Background: a robot backs into a charging dock, and this panel closes its rear end. Dimensions run from the ground under the robot's centre; the rear is at negative y.

1. Two charging strips, 114 by 14, have their faces at y = −393, centred at z = 183 and 223. Their insulator is bonded inside the panel and passes on the dock's 40 N.
2. A fan behind it reaches y = −363, from x = 24 to 104 and z = 142 to 222.
3. A service hatch, 164 by 88, lies flush at z = 319.
4. Two sensors with 19.8 mm bodies sit at x = ±154, z = 219.
5. M4 screws hold it at x = ±208, z = 312, and two brackets bonded inside its foot, at x = ±60, are screwed to the frame.
6. It fits between the side panels, 483 apart at y = −340 and z = 210, and under a cover whose lip ends at z = 417.
7. Make 200 a year, for rain and sun.

The strips must stand well back, yet strip, insulator and cable lugs need depth ahead of the fan. A flat panel far enough out for that would push the whole rear outwards. I let only the middle bulge: at z = 210 it reaches y = −391 while the land beside it stays at −370. The upper strip then stands 2 mm proud and the lower one nearly 4, where the dock can touch them.

Thermoformed 3 mm ABS gives this shape from one tool. It is painted, because bare ABS turns brittle in the sun. The bulge's flanks lean 17 degrees for release. The panel's edges turn forward to y = −338, which stiffens it and lets it slip between the side panels. Its top at z = 424 reaches 7 mm up behind the cover's lip.

Openings are routed 1 mm larger all round: 166 by 90 for the hatch and 116 by 16 for each strip. The sensors get 20 mm holes and the screws 4.5.

The model, in FreeCAD:

```python
"""Tail."""

import math
import FreeCAD as App
import Part
from FreeCAD import Vector

SKIN = 3
SEAM = 1
BOND = 0.2
PAINT = 0.15
HULL = [(70, 247, 382), (140, 262, 396), (210, 268, 400), (280, 262, 392), (350, 250, 375), (420, 238, 352), (490, 226, 326)]  # height, half width, front
TAIL = [(70, 356, 364), (140, 381, 375), (210, 391, 376), (280, 385, 368), (350, 373, 357), (420, 361, 347), (490, 349, 339)]  # height, back of the bulge, back of the land round it, both on the centre line
BULGE, BULGE_CORNER, BULGE_DRAFT = [(178, 20), (197, 220), (153, 398)], 26, [(-330, 12), (-400, -9)]
SIDE_BOW, BULGE_BOW = 2475, 3000
SILL_Z = 82
TAIL_RIM, TAIL_TOP = -338, 424
SONAR_X, SONAR_Z, SONAR_HOLE = 154, (200, 219), 20
HATCH = (164, 88)
HATCH_Z = 319
TAIL_SCREW = (208, 312)
STRIP = (114, 14, 10)
STRIP_Z = (183, 223)
WING_Z = 300
BRACKETS = {"End bracket": (40, 9)}  # reach, lean
CLEAR = {4: 4.5}


def outline(points, radius, y):
    """A closed outline (x, z) with round corners, drawn at y."""
    points = [Vector(x, y, z) for x, z in points]
    arcs = []
    for i, p in enumerate(points):
        a = (points[i - 1] - p).normalize()
        b = (points[(i + 1) % len(points)] - p).normalize()
        half_angle = a.getAngle(b) / 2
        reach = radius / math.tan(half_angle)
        middle = (a + b).normalize() * (radius / math.sin(half_angle) - radius)
        arcs.append((p + a * reach, p + middle, p + b * reach))
    edges = []
    for i, arc in enumerate(arcs):
        edges.append(Part.Arc(*arc).toShape())
        edges.append(Part.makeLine(arc[2], arcs[(i + 1) % len(arcs)][0]))
    return Part.Wire(edges)


def both_ways(half):
    return [*half, *[(-x, z) for x, z in half[::-1]]]


def tail_plan(z, half, back, corner, inset):
    """The tail seen from above: one bow between two flanges that lie just inside the side panels."""
    front = TAIL_RIM - 10 + 100
    side_hub = Vector(half - SIDE_BOW, 0, z)
    back_hub = Vector(0, BULGE_BOW - back, z)
    side_radius = SIDE_BOW - inset
    back_radius = BULGE_BOW - inset

    # The round corner touches both bows from inside
    span = (back_hub - side_hub).Length
    way = (back_hub - side_hub).normalize()
    along = ((SIDE_BOW - corner) ** 2 - (BULGE_BOW - corner) ** 2 + span ** 2) / (2 * span)
    off = math.sqrt((SIDE_BOW - corner) ** 2 - along ** 2)
    hub = side_hub + way * along + Vector(way.y, -way.x, 0) * off
    to_side = (hub - side_hub).normalize()
    to_back = (hub - back_hub).normalize()

    def on_bow(y):
        return Vector(side_hub.x + math.sqrt(side_radius ** 2 - y ** 2), y, z)

    def other(p):
        return Vector(-p.x, p.y, p.z)

    rim = on_bow(front)
    side_end = side_hub + to_side * side_radius
    side_mid = on_bow((front + side_end.y) / 2)
    corner_mid = hub + (to_side + to_back).normalize() * (corner - inset)
    back_end = back_hub + to_back * back_radius
    return Part.Wire([
        Part.Arc(rim, side_mid, side_end).toShape(),
        Part.Arc(side_end, corner_mid, back_end).toShape(),
        Part.Arc(back_end, Vector(0, inset - back, z), other(back_end)).toShape(),
        Part.Arc(other(back_end), other(corner_mid), other(side_end)).toShape(),
        Part.Arc(other(side_end), other(side_mid), other(rim)).toShape(),
        Part.makeLine(other(rim), rim),
    ])


def bulge(inset):
    face = Part.makeLoft([tail_plan(z, 290, back, 10, inset) for z, back, _ in TAIL], True, False, False, 8)
    sections = []
    for y, grow in BULGE_DRAFT:
        grow -= 1.04 * inset
        half = [(x + grow, z + grow * (z > BULGE[1][1])) for x, z in BULGE]
        sections.append(outline(both_ways(half), BULGE_CORNER + grow, y))
    part = Part.makeLoft(sections, True, True).common(face).Solids[0]
    crown = min(part.Faces, key=lambda f: f.CenterOfMass.y)
    return part.makeFillet(7 - inset, [e for e in crown.Edges if e.CenterOfMass.z > HULL[0][0] + 1])


def tail(inset=0):
    land = Part.makeLoft([tail_plan(z, half - SKIN - 2 * SEAM, back, 11, inset) for (z, half, _), (_, _, back) in zip(HULL, TAIL)], True, False, False, 8)
    return land.fuse(bulge(inset))


def from_front(points, y0, y1, radius):
    """A prism along the robot, from an outline (x, z)."""
    return Part.Face(outline(points, radius, y0)).extrude(Vector(0, y1 - y0, 0))


def window(size, z, grow=0):
    """The corners of a centred opening."""
    return both_ways([(size[0] / 2 + grow, z - size[1] / 2 - grow), (size[0] / 2 + grow, z + size[1] / 2 + grow)])


def on_end(body, x, z):
    """Where a ray from behind meets a surface, and the normal there."""
    ray = Part.makeLine(Vector(x, -500, z), Vector(x, -300, z))
    point = min((v.Point for v in body.common(ray).Vertexes), key=lambda p: p.y)
    spot = Part.Vertex(point)
    face = min(body.Faces, key=lambda f: f.distToShape(spot)[0])
    normal = face.normalAt(*face.Surface.parameter(point))
    if normal.y > 0:
        normal = normal * -1
    return point, normal


def pierce(places, d):
    """Holes through a panel, square to its surface."""
    return [Part.makeCylinder(d / 2, 12, point + normal * 4, normal * -1) for point, normal in places]


def bracket_place(kind, skin, z):
    """A bonded bracket stands at height z with its leg against the place skin."""
    reach, lean = BRACKETS[kind]
    point, normal = skin
    out = Vector(normal.x, normal.y, 0).normalize()
    foot = point - out * (reach - (point.z - z) * math.tan(math.radians(lean)) + BOND)
    return Vector(round(foot.x, 1), round(foot.y, 1), z), out


def on_leg(kind, place, along):
    """A place on the outer face of a bracket's leg."""
    reach, lean = BRACKETS[kind]
    lean = math.radians(lean)
    foot, out = place
    point = foot + out * (reach - along * math.sin(lean)) + Vector(0, 0, along * math.cos(lean))
    return point, out * math.cos(lean) + Vector(0, 0, math.sin(lean))


SIDES = (-1, 1)
outer = tail()
inner = tail(SKIN)

TAIL_SONARS = [on_end(outer, s * SONAR_X, SONAR_Z[1]) for s in SIDES]
TAIL_SCREWS = []
for s in SIDES:
    place = bracket_place("End bracket", on_end(inner, s * TAIL_SCREW[0], TAIL_SCREW[1]), WING_Z)
    point, normal = on_leg("End bracket", place, TAIL_SCREW[1] - WING_Z)
    TAIL_SCREWS.append((point + normal * (BOND + SKIN + PAINT), normal))

part = outer.common(Part.makeBox(520, TAIL_RIM + 420, TAIL_TOP - SILL_Z, Vector(-260, -420, SILL_Z)))
part = part.cut(inner)
part = part.cut(from_front(window(HATCH, HATCH_Z, SEAM), -420, -330, 7))
for z in STRIP_Z:
    part = part.cut(from_front(window(STRIP, z, 1), -420, -330, 3.2))
for hole in pierce(TAIL_SONARS, SONAR_HOLE) + pierce(TAIL_SCREWS, CLEAR[4]):
    part = part.cut(hole)

result = part
Part.show(result)
```
